An 86 mm thick foam float lies on the plastic deck of an underwater inspection vehicle, and four of these parts hold it down without crushing the foam. Taking the deck's top as zero, each stands in a 14 mm hole through the float from 0 to 86 mm; an M5 screw comes up through the deck and reaches 12 mm into the part, and another comes down through a retaining disc at 86 mm and reaches 11 mm in. The deck grows more than the float in the sun, so at least 0.8 mm must stay free all round; if someone hauls the vehicle up by its float, one part may carry 150 N, in fresh or salt water, and 240 are needed a year.

The foam must not take the screws' clamping force, so the post is exactly as long as the float is thick, 86 mm. The retaining disc then tightens against metal.

I turn it from 12 mm bar in 6061 and anodise it. It weighs about 25 g; stainless would weigh about 72 g, and the float would have to carry the difference four times. The 12 mm diameter leaves 1 mm free all round in the 14 mm hole and 3.5 mm of wall round an M5 thread. On that ring of 93 mm², 150 N is under 2 MPa.

Both ends are tapped 15 mm deep and drilled to 17.4 mm, so neither screw can bottom. The middle stays solid, which saves deep drilling. The ends are alike, so the post cannot be fitted upside down, and small outer chamfers help the float slide over it.

The part in build123d (millimetres):

```python
"""Float post."""

from build123d import *

PITCH = {2: 0.4, 2.5: 0.45, 3: 0.5, 4: 0.7, 5: 0.8, 6: 1, 8: 1.25}
DECK_Z = 208
DECK_T = 12
DECK_TOP = DECK_Z + DECK_T
FLOAT_TOP = 306
POST_D = 12
POST_L = FLOAT_TOP - DECK_TOP
POST_THREAD = 15


def outline(corners, on=Plane.XY):
    """A flat outline through corners (x, y, radius)."""
    with BuildSketch(on) as sketch:
        with BuildLine():
            Polyline(*[c[:2] for c in corners], close=True)
        make_face()
        for x, y, *radius in corners:
            if radius and radius[0]:
                fillet(sketch.vertices().sort_by_distance((x, y, 0))[0], radius[0])
    return sketch.sketch


def section(*corners):
    """The half section of a round piece through corners (diameter, z, chamfer)."""
    plain, points = [Vector(c[0] / 2, c[1]) for c in corners], []
    for k, (corner, here) in enumerate(zip(corners, plain)):
        neighbours = plain[k - 1], plain[(k + 1) % len(plain)]
        points += [here + (p - here).normalized() * corner[2] for p in neighbours] if corner[2:] else [here]
    return outline([(p.X, p.Y) for p in points], Plane.XZ)


with BuildPart() as part:
    core, deep = 5 - PITCH[5], POST_THREAD + 3 * PITCH[5]
    revolve(section((5, 0), (POST_D, 0, 0.5), (POST_D, POST_L, 0.5), (5, POST_L), (5, POST_L - POST_THREAD), (core, POST_L - POST_THREAD), (core, POST_L - deep), (0, POST_L - deep),
                    (0, deep), (core, deep), (core, POST_THREAD), (5, POST_THREAD)), Axis.Z)

result = part.part
```
